Three wafer chucks ride on a rotating table that carries them in 120° steps between loading and two grinding wheels, in constant spray. From its axis and top face: the chucks' 119.6 mm bodies with O-rings stand at radius 210 mm, each on three M10 x 1.25 jacking studs and three M10 screws on a 170 mm circle; 89 mm down, a ring gear offers a 655.94 mm spigot 4 mm high and twelve M12 threads on 680 mm; six M10 posts on 500 mm hang the chuck drives underneath; and a fixed pan upstand, 721 to 724 mm in diameter, ends 33 mm down and must keep water from the bearing. Each wheel presses with 300 N while wafers are ground to within 3 µm, fixed parts begin at radius 384 mm, a lifting eye is needed in the middle, and 30 tables are made a year.

Deflection under the wheel sets the thickness. For a plain disc on its 337 mm skirt, one cut at the middle gives 0.55 x 300 x 337² / (193,000 x 30³) = 3.6 µm; 20 mm would give 12 µm. The chuck bores add to this, so the feed must pause at the end of a cut until the table has sprung back. With 30 mm, the M10 holes can also be blind: 22 mm deep, they leave 8 mm of metal, so no water follows the threads.

A skirt, 644 to 704 mm in diameter, reaches down to the gear and is centred by a 656 mm recess. Outside it a groove runs up over the pan's upstand, and the outer lip hangs 27 mm below the upstand's top, so spray cannot run inward there. The twelve M12 screws pass right through from the wet top to the gear, so they must go in with sealant under their heads and on their threads, or water would follow them to the bearing.

Each 120 mm chuck bore opens at 20° to 124 mm, which lets the O-ring slide in uncut. A central M16 thread takes the lifting eye. In the plain disc it could be only 22 mm deep: the 27 mm shank of a DIN 580 eye bolt would hold its collar at least 5 mm off the table, and it must not be lifted so. A boss 60 mm across and 12 mm high is therefore left under the middle, and the hole is drilled 34 mm deep with at least 28 mm of full thread; 8 mm of metal stay below it. 304 resists the water. The shape is mostly round, so it is turned from a forged disc, then bored and drilled.

The part in build123d (millimetres):

```python
"""Index table."""

import math
from build123d import *

CLEAR = {3: 3.4, 4: 4.5, 5: 5.5, 6: 6.6, 8: 9, 10: 11, 12: 13.5, 16: 17.5}
SINK = {5: 10, 6: 11, 8: 14, 10: 17.5, 12: 20, 16: 26}
SHARP = (0, 0)
EDGE = (0.5, 0.5)
BEVEL = (1, 1)
BED_Z = 800
RING_SPLIT = 644
RING_H = 56
RING_OUTER_PCD = 680
GEAR_Z = BED_Z + RING_H
GEAR_H = 60
TABLE_SPIGOT = 656
TABLE_D, TABLE_Z, TABLE_T = 760, 1005, 30
HUB_Z = GEAR_Z + GEAR_H
CHUCK_R = 210
STATIONS = (-90, 30, 150)
CHUCK_BODY = 120
ADJUSTER_PCD = 170
DRIVE_POST_PCD = 500
LINER_Z = 945


def circle(pcd, count, start=0.0):
    """Points evenly spaced on a pitch circle."""
    return [polar(pcd / 2, start + 360 * k / count) for k in range(count)]


def polar(radius, angle):
    return (radius * math.cos(math.radians(angle)), radius * math.sin(math.radians(angle)))


TABLE_SCREWS = circle(RING_OUTER_PCD, 12, 15)
ADJUSTERS = circle(ADJUSTER_PCD, 3, 60)
DRIVE_POSTS = circle(DRIVE_POST_PCD, 6)
HOLD_DOWNS = circle(ADJUSTER_PCD, 3, 90)
CUT = Mode.SUBTRACT
ORIGIN = ((0, 0),)


def level(x, y, angle=0.0):
    """A level plane, shifted and turned."""
    return Plane((x, y, 0), x_dir=(*polar(1, angle), 0), z_dir=(0, 0, 1))


def boss(d, z0, z1, at=ORIGIN, plane=Plane.XY, mode=Mode.ADD):
    with BuildSketch(plane.offset(z0)) as outline:
        with Locations(*at):
            Circle(d / 2)
    extrude(outline.sketch, z1 - z0, dir=plane.z_dir, mode=mode)


def holes(d, z0, z1, at=ORIGIN, plane=Plane.XY):
    boss(d, z0, z1, at, plane, CUT)


def counterbores(size, mouth, seat, end, at, plane=Plane.XY):
    """Holes for cap screws whose heads bear at seat."""
    holes(SINK[size], mouth, seat, at, plane)
    holes(CLEAR[size], seat, end, at, plane)


def turned(*profile, mode=Mode.ADD):
    """Revolves a closed profile of (diameter, z) about z."""
    with BuildSketch(Plane.XZ) as section:
        Polygon(*[(d / 2, z) for d, z in profile], align=None)
    revolve(section.sketch, Axis.Z, mode=mode)


def contour(start, *steps, bore=False):
    """A turned outside or bore as (diameter, z), rising from z = start by steps of (diameter, z at its end, corner); a step's outer corners are broken."""
    points, out = [], -1 if bore else 1
    for k, (d, end, *corner) in enumerate(steps):
        for neighbour, z, way in ((k - 1, start, 1), (k + 1, end, -1)):
            across, along = corner[0] if corner else EDGE
            drop = out * (d - steps[neighbour][0]) / 2 if 0 <= neighbour < len(steps) else d
            across = drop if across and drop < across + 0.5 else across
            points += [(d - 2 * out * across, z), (d, z + way * along)][::way] if across > 0 else [(d, z)]
        start = end
    return [p for k, p in enumerate(points) if k == 0 or math.dist(p, points[k - 1]) > 1e-6]


def lathed(outside, bore=(), mode=Mode.ADD):
    """Revolves what lies between an outside contour and a bore, or the axis."""
    turned(*outside, *(bore[::-1] or [(0, outside[-1][1]), (0, outside[0][1])]), mode=mode)


def ring(outside, bore, z0, z1, mode=Mode.ADD):
    turned((bore, z0), (outside, z0), (outside, z1), (bore, z1), mode=mode)


CHUCK_PLANES = [level(*polar(CHUCK_R, a), a) for a in STATIONS]
TABLE_FOOT, TABLE_LIP, TABLE_SCREW_SINK, TABLE_DEEP = HUB_Z - TABLE_Z, LINER_Z - TABLE_Z, 13, 22
TABLE_OUTSIDE = [(704, TABLE_FOOT), (704, TABLE_LIP), (TABLE_D - 2, TABLE_LIP), (TABLE_D, TABLE_LIP + 1), (TABLE_D, -4), (TABLE_D - 8, 0)]
TABLE_INSIDE = contour(TABLE_FOOT, (TABLE_SPIGOT, TABLE_FOOT + 5, BEVEL), (RING_SPLIT, -TABLE_T), (0, 0, SHARP), bore=True)
TABLE_GROOVE = (TABLE_D - 16, 704, TABLE_LIP, -TABLE_T)  # the pan's upstand reaches into it
TABLE_MOUTH, TABLE_LEAD_IN = CHUCK_BODY + 4, 5.5  # 20 degrees, for the O-ring on a chuck's housing
EYE_BOSS_D, EYE_BOSS_H, EYE_DEEP = 60, 12, 34  # at least 28 of full thread, for the 27 shank of a DIN 580 eye bolt

with BuildPart() as table:
    lathed(TABLE_OUTSIDE, TABLE_INSIDE)
    ring(*TABLE_GROOVE, CUT)
    boss(EYE_BOSS_D, -TABLE_T - EYE_BOSS_H, -TABLE_T)
    counterbores(12, 0, -TABLE_SCREW_SINK, TABLE_FOOT, TABLE_SCREWS)  # the screws go in with sealant under their heads and on their threads
    holes(10, -TABLE_T, TABLE_DEEP - TABLE_T, DRIVE_POSTS)
    holes(16, -EYE_DEEP, 0)  # for an eye bolt
    for chuck in CHUCK_PLANES:
        holes(CHUCK_BODY, -TABLE_T, 0, plane=chuck)
        with Locations(chuck):
            Cone(CHUCK_BODY / 2, TABLE_MOUTH / 2, TABLE_LEAD_IN, align=(Align.CENTER, Align.CENTER, Align.MAX), mode=CUT)
        holes(10, -TABLE_DEEP, 0, ADJUSTERS + HOLD_DOWNS, chuck)

result = table.part
```
